People on small maintenance platforms need something to hold at the open side. The rail starts on the deck, rises, and runs level for 950 mm to a free end, which gets a welded cap. With the foot as datum, a post of 20 mm plate stands with its middle 920 mm along and has a 42.7 mm hole centred 850 mm above the deck. A lower rail butts against the upright at 425 mm. Reckon with 500 N sideways at the top, taken by the upright alone if the post gives. The platforms are indoors, with a drop of 1.8 m or more beside them, and six rails are needed a year.

One bent tube makes both upright and handrail, so there is no joint or sharp corner where a hand slides. The post's hole calls for 42.4 mm tube, which is also a good grip.

With 500 N at 1080 mm, the upright's foot sees 540 N m. A 3.2 mm wall gives about 150 MPa there, 64% of the yield of S235. If the push comes at the free end, 950 mm out, it also twists the upright with 475 N m; together they make about 189 MPa, 80% of the yield, so the upright still holds.

The single 90° bend has a radius of 130 mm, three times the diameter, so the tube keeps its round section. The level part runs 950 mm and passes 30 mm beyond the post's middle, or 20 mm beyond its face, which leaves room to weld both post and end cap. The tube has no holes: the post and the deck are welded to its outside, the lower rail only butts against it, and it is painted afterwards.

The rail's centre line is 1080 mm above the deck, and its top 1101 mm. At the 850 mm of the brief's post, the rail would be too low to guard the drop: its top would be at 871 mm, 229 mm short of the 1100 mm that a guard rail needs. The post's designer is therefore asked for a taller post, with its hole at 1080 mm and one for the lower rail at 540 mm, where that rail now meets the upright. The platform's designer is asked for a toe board 100 mm high, welded to the deck below the rail: without one, 519 mm stays open under the lower rail, where 500 mm is the most allowed, and tools can slide off. The platform isn't to be used until both are in place.

CAD program (FreeCAD, mm):

```python
"""End handrail. Its foot is centred on the origin; y points up from the deck, and x runs along the level part."""

import FreeCAD as App
import Part
from FreeCAD import Vector

TUBE_D = 42.4
END_RAIL_L, TUBE_WALL, TUBE_BEND = 950, 3.2, 130
END_RAIL_H = 1080  # to the centre line; the top is then over the 1100 that a guard rail needs


def bent_rod(radius):
    """A solid rod along the handrail's centre line."""
    x, y, z = Vector(1, 0, 0), Vector(0, 1, 0), Vector(0, 0, 1)
    bend_start = Vector(0, END_RAIL_H - TUBE_BEND, 0)
    bend_centre = Vector(TUBE_BEND, END_RAIL_H - TUBE_BEND, 0)
    bend_end = Vector(TUBE_BEND, END_RAIL_H, 0)

    post = Part.makeCylinder(radius, END_RAIL_H - TUBE_BEND, Vector(0, 0, 0), y)
    section = Part.Face(Part.Wire(Part.makeCircle(radius, bend_start, y)))
    bend = section.revolve(bend_centre, -z, 90)
    rail = Part.makeCylinder(radius, END_RAIL_L - TUBE_BEND, bend_end, x)
    return post.multiFuse([bend, rail]).removeSplitter()


result = bent_rod(TUBE_D / 2).cut(bent_rod(TUBE_D / 2 - TUBE_WALL))
Part.show(result)
```
